The upper end of each gripper arm is an open steel tube that must be closed against damp, and the same piece should hold two bars in place for welding. The tube is 30 mm square outside and 22 mm inside, with inner corners of R4. From its end face, two opposite walls have notches left by a 10 mm cross hole centred 3.6 mm in, so they are 6.9 mm wide at the mouth. An 8 mm round bar runs along each notched face, with its centre 19.2 mm from the tube's axis, and must stay in the middle of that face. The bars are the legs of the loop that the arm hangs on. Welds along both sides of each bar, from the tube's end, take the lifting load into the tube and close the notches; none of that load passes through this piece. The year's need is 1,800.

One flat laser-cut piece can do both jobs. It is 6 mm S355, which welds to the tube. The body is 21.4 mm square with R3.7 corners, so it clears the bore by 0.3 mm all round, corners included.

Two ears, 6.5 mm wide, slide into the notches and stop where the round hole closes in, 7.4 mm deep. The cap's outer face then sits 1.4 mm below the tube's end, where a seal weld can run. That weld leaves each notch open by up to 1.8 mm beside the ear and 1.2 mm behind it, until the bars' own welds close it. Tip to tip the ears measure 32.4 mm, so they stand 1.2 mm proud of each tube face. A hollow of 4.2 mm radius is cut into each one. It cradles the 8 mm bar and keeps it central until it is welded.

The part in FreeCAD (millimetres):

```python
"""Tube cap. Plugs the upper end of the tube; its ears keep the loop's legs in the middle of the tube's faces."""

import FreeCAD as App
import Part
from FreeCAD import Vector

JOINT_PLAY = 0.6  # between the cap and the tube's bore, both sides together, before welding
TUBE = 30
TUBE_WALL = 4
TUBE_BORE = TUBE - 2 * TUBE_WALL
BORE_CORNER = TUBE_WALL  # the tube's inside corner, which the cap must clear
CAP_T = 6
CAP_W, CAP_CORNER = TUBE_BORE - JOINT_PLAY, BORE_CORNER - JOINT_PLAY / 2  # it sits in the bore
EAR_W, EAR_RISE = 6.5, 1.2  # two ears stop it in the notches, and stand out to cradle the loop's legs
LOOP_D = 8
LOOP_FIT = 0.4  # half of what tube and loop may stray; the open legs spring by the rest at 50 N, and are clamped for welding
LOOP_HALF = (TUBE + LOOP_FIT + LOOP_D) / 2

cap = Part.makeBox(CAP_W, CAP_W, CAP_T, Vector(-CAP_W / 2, -CAP_W / 2, 0))
cap = cap.makeFillet(CAP_CORNER, [e for e in cap.Edges if e.BoundBox.ZLength > CAP_T / 2])

ear_l = TUBE + 2 * EAR_RISE
ears = Part.makeBox(ear_l, EAR_W, CAP_T, Vector(-ear_l / 2, -EAR_W / 2, 0))
cap = cap.fuse(ears)

leg = Part.makeCylinder((LOOP_D + LOOP_FIT) / 2, CAP_T + 2, Vector(LOOP_HALF, 0, -1))
cap = cap.cut(leg).cut(leg.rotated(Vector(0, 0, 0), Vector(0, 0, 1), 180))

result = cap.removeSplitter()
Part.show(result)
```
